A brass link swings in the forked end of an aluminium lever, inside a finger exoskeleton. Design what joins them.

1. The fork's cheeks are 2.05 mm thick with 4.2 mm between them, 8.3 mm over all. Their bores are 3 H7. They are of 7075-T6 and end in a radius of 2.4 mm about the bore, which leaves a wall of 0.9 mm, less a 0.5 mm chamfer along the outer edge.
2. The link is 4 mm wide, also bored 3 H7, and swings freely at every stroke.
3. It carries up to 50 N across the joint, in both directions.
4. The fork runs between two plates 8.5 mm apart, so nothing may stand out on either side.
5. It goes in from one side, after the link is in place, and must not work loose.
6. Disinfectant reaches it.
7. 600 a year.

With only 0.1 mm free on each side of the fork, a screw head or a clip is out. A plain pin, pressed in and set with retaining compound, is what remains.

It is turned from stainless 303, which machines well and stands the disinfectant. It is 8.3 mm long, flush with both cheeks. Most of it is 2.96 mm across, so it slips through the far cheek and the link and leaves the link free to turn. The last 1.8 mm is 3.01 mm across, +0/-0.01 mm, and is pressed into the near cheek. That is shorter than the 2.05 mm cheek, so the thick end never reaches the link.

A 0.3 mm chamfer leads the pin in, and a 0.2 mm cone leads into the press fit.

The load is no issue. The pin has 0.02 mm of play all round in the far cheek, so the near one may take it all: 50 N over one section of 6.9 mm² is 7 MPa of shear, and 50 N at 2.35 mm from the thick end bends the pin to 46 MPa, where 303 yields at some 240. The link's bore sees 50 / (2.96 x 4) = 4 MPa.

The press fit is what sets the thick end's size. At 3.02 mm it would be 0.02 mm oversize in the tightest bore, 3.000 mm. That would press on the bore with some 166 MPa and stretch the 0.9 mm wall round it to some 380 MPa, close to the 500 MPa at which 7075-T6 yields. The pull never lets up, and wetted by disinfectant this alloy can crack under it. At 3.01 mm the stress is half of that. The widest bore, 3.010 mm, doesn't grip such an end, so it is also set with retaining compound, on the thick end only, to keep the link free. Stainless and aluminium do little to start the compound's cure, so an activator is wiped into the near bore first. In the tightest bore some 190 MPa of pull remain. Wetted 7075-T6 stands some 300 for good in the plane of a rolled plate, but only some 50 through its thickness, so the lever's designer is asked to have it cut from plate with its cheeks parallel to the plate's faces.

The part in OpenSCAD (millimetres):

```openscad
// Link pin.
// It slips through lever and link; its thicker end is pressed flush into the near cheek, with retaining compound on that end only.

$fn = 96;

FOLLOWER_W = 8.3;
AXLE_D = 2.96;
PIN_GRIP = [3.01, 1.8];  // the thick end's largest diameter, and its length; more would overstretch the lever's wall

// A turned piece: its half section (radius, height) about Z.
module spun(profile) {
    rotate_extrude() polygon(profile);
}

module link_pin() {
    r = AXLE_D / 2;
    h = FOLLOWER_W / 2;
    grip = PIN_GRIP[0] / 2;
    spun([
        [0, -h],
        [r - 0.3, -h],
        [r, 0.3 - h],
        [r, h - PIN_GRIP[1] - 0.2],
        [grip, h - PIN_GRIP[1]],
        [grip, h],
        [0, h]
    ]);
}

link_pin();
```
